Needed: the joint between a leg and a skid on a survey aircraft's landing gear, 4,000 a year. Datum: the skid's axis, with the leg rising square from it.

- Skid: 20 mm tube, with a 3.1 mm hole up and down through its middle. It must be held without play and be replaceable after a hard landing.
- Leg: 25 mm tube, its end 15 mm above the datum. An 8 mm spring button stands 4 mm out of it, 20 mm above that end, and has to be reachable by a finger.
- A hand lever on an M3 bolt tightens the joint on the leg. The lever's round foot is 5.3 mm across; its nut is 5.5 mm across flats and must not turn.
- Landing: 550 N upward, with the leg leaning 22°, which is 510 N along the leg and 206 N across it.
- The part lies in wet grass and strikes stones.

Two crossing tubes, a clamp and seats for two nuts in one piece make this a moulding. Glass-filled nylon is tough against stones and does not corrode.

The skid passes through a barrel 68 mm long and 28 mm across, which leaves about 4 mm of wall. Its bore widens by 0.2 mm on the radius toward each mouth so that the cores can leave. An M3 bolt therefore squeezes the barrel tight on the skid. Its head is sunk in the underside, clear of stones, and its nut lies under the leg's open end in a six-sided pocket, which keeps it from turning.

The leg's seat runs from 15 to 58 mm. A drafted bore would let the leg rock under the 206 N, so this one is bored true to 25.06 mm. A slit down one side and two lugs let the lever close it. Ribs on both lugs stand 5.7 mm apart at the bolt: on one side they stop the nut, and on the other they take the lever's foot. The spring button comes through an 8.1 mm hole opposite the slit.

The model, in FreeCAD:

```python
"""Skid tee. Origin on the skid's axis, the leg along +z, the clamp's lugs toward +y."""

import math

import FreeCAD as App
import Part
from FreeCAD import Vector

DRAFT = 1  # degrees, on moulded walls
M3_CLEAR = 3.4
M3_SNUG = 3.1
LEAD_IN = 0.5  # chamfer where a tube enters its bore
BOND = 0.1  # play of the skid in its seat, which the bolt takes up
SKID_D = 20
LEG_D = 25
LEG_SOCKET_D = 30
SNAP_HOLE = 8.1
SNAP_FROM_END = 20
TEE_L, TEE_D, TEE_TOP, TEE_FLOOR, TEE_CLAMP, TEE_LUG_HALF = 68, 28, 58, 15, (19.5, 44), 5.3
SKID_BOLT_SEAT, SKID_BOLT_WELL, SKID_NUT_Z = -12.2, 6.2, 12  # a sunk bolt draws the tee tight on the skid, against a nut trapped under the leg
NUT_RIB = 2.2
LEG_BORE = LEG_D + 0.06
X = Vector(1, 0, 0)
Y = Vector(0, 1, 0)
Z = Vector(0, 0, 1)


def outline(points):
    """A closed outline in the XZ plane; a third number rounds that corner."""
    corners = []
    for before, point, after in zip(points[-1:] + points[:-1], points, points[1:] + points[:1]):
        corner = Vector(point[0], 0, point[1])
        if len(point) == 3:
            radius = point[2]
            back = (Vector(before[0], 0, before[1]) - corner).normalize()
            ahead = (Vector(after[0], 0, after[1]) - corner).normalize()
            half_angle = back.getAngle(ahead) / 2
            reach = radius / math.tan(half_angle)
            middle = corner + (back + ahead).normalize() * (radius / math.sin(half_angle) - radius)
            corners.append([corner + back * reach, middle, corner + ahead * reach])
        else:
            corners.append([corner])
    edges = []
    for corner, after in zip(corners, corners[1:] + corners[:1]):
        if len(corner) == 3:
            edges.append(Part.Arc(*corner).toShape())
        edges.append(Part.LineSegment(corner[-1], after[0]).toShape())
    return Part.Face(Part.Wire(edges))


def both_sides(half):
    """The points of one side, and their mirror image across the first axis."""
    return half + [(p[0], -p[1], *p[2:]) for p in reversed(half)]


def notch(width, height, length, taper):
    """A drafted gap that stands on z = 0 and runs along x."""
    inset = height * math.tan(math.radians(taper))
    x, y = length / 2, width / 2
    gap = Part.makeWedge(-x, 0, -y, -y + inset, -x + inset, x, height, y, y - inset, x - inset)
    return gap.rotated(Vector(), X, 90)


def turned(profile):
    return outline(profile).revolve(Vector(), Z, 360)


def tee_bores():
    """The skid's seat and the leg's as moulded, each drafted toward its mouth."""
    bond, grip, end = (SKID_D + BOND) / 2, LEG_BORE / 2, TEE_L / 2
    skid = turned(both_sides([(bond, end - 17), (bond + 0.2, end - LEAD_IN), (bond + 0.2 + LEAD_IN, end), (0, end)]))
    leg = turned([(0, 0), (9, 0), (9.3, TEE_FLOOR), (grip - 0.45, TEE_FLOOR), (grip - 0.05, TEE_TOP), (0, TEE_TOP)])
    leg = leg.cut(notch(9.8, TEE_FLOOR, LEG_D, DRAFT))  # a bridge over the skid holds the nut
    corner = 2.8 / math.cos(math.radians(30))
    angles = [math.radians(60 * i) for i in range(6)]
    points = [Vector(corner * math.cos(a), corner * math.sin(a), SKID_NUT_Z) for a in angles]
    nut = Part.Face(Part.makePolygon(points + points[:1])).extrude(Z * (TEE_FLOOR - SKID_NUT_Z))
    return skid.rotated(Vector(), Y, 90), leg.fuse(nut).removeSplitter()


def lug_section(y, inset):
    """The outline of the clamp's lugs at y, with a recess for a nut or a head on either side."""
    side, top, floor, recess = TEE_LUG_HALF + NUT_RIB - inset, 5.5 - inset, TEE_LUG_HALF - inset, 2.75 + inset
    rounding = 0.8 - inset
    half = [(floor, recess), (side, recess), (side, top, rounding)]
    half += [(-side, top, rounding), (-side, recess), (-floor, recess)]
    return outline(both_sides(half)).OuterWire.translated(Vector(0, y, TEE_CLAMP[1]))


drilled = True

radius, bores = TEE_D / 2, tee_bores()
slit_place = App.Placement(Vector(0, 25, TEE_TOP - 14), App.Rotation(Z, Vector(-1, 0, 0), Vector(0, -1, 0)))
slit = notch(2.4, 15, 32, 2).transformed(slit_place.toMatrix())

half = [(TEE_L / 2, 0), (TEE_L / 2, radius + 1), (TEE_L / 2 - 4, radius + 1), (TEE_L / 2 - 5, radius)]
body = outline(half + [(-x, r) for x, r in reversed(half)]).revolve(Vector(), X, 360)
body = body.rotated(Vector(), X, -90)
socket = turned([(0, 0), (12, 0), (LEG_SOCKET_D / 2, 14, 20), (LEG_SOCKET_D / 2, TEE_TOP), (0, TEE_TOP)])
lugs = Part.makeLoft([lug_section(10, 0), lug_section(24, 14 * math.tan(math.radians(0.6)))], True, True)

tee = body.fuse(socket).removeSplitter()
tee = tee.fuse(lugs).removeSplitter()
for tool in [*bores, slit]:
    tee = tee.cut(tool)
tee = tee.removeSplitter()
if drilled:
    tools = [
        Part.makeCylinder(LEG_BORE / 2, TEE_TOP, Vector(0, 0, TEE_FLOOR)),
        Part.makeCone(LEG_BORE / 2, LEG_BORE / 2 + LEAD_IN, LEAD_IN, Vector(0, 0, TEE_TOP - LEAD_IN)),
        Part.makeCylinder(SNAP_HOLE / 2, LEG_D, Vector(0, 0, TEE_FLOOR + SNAP_FROM_END), Vector(0, -1, 0)),
        Part.makeCylinder(M3_CLEAR / 2, 20, Vector(-10, *TEE_CLAMP), X),
        Part.makeCylinder(M3_SNUG / 2, TEE_D, Vector(0, 0, SKID_BOLT_SEAT)),
        Part.makeCylinder(SKID_BOLT_WELL / 2, TEE_D, Vector(0, 0, SKID_BOLT_SEAT - TEE_D)),
    ]
    for tool in tools:
        tee = tee.cut(tool)

result = tee.removeSplitter()
Part.show(result)
```
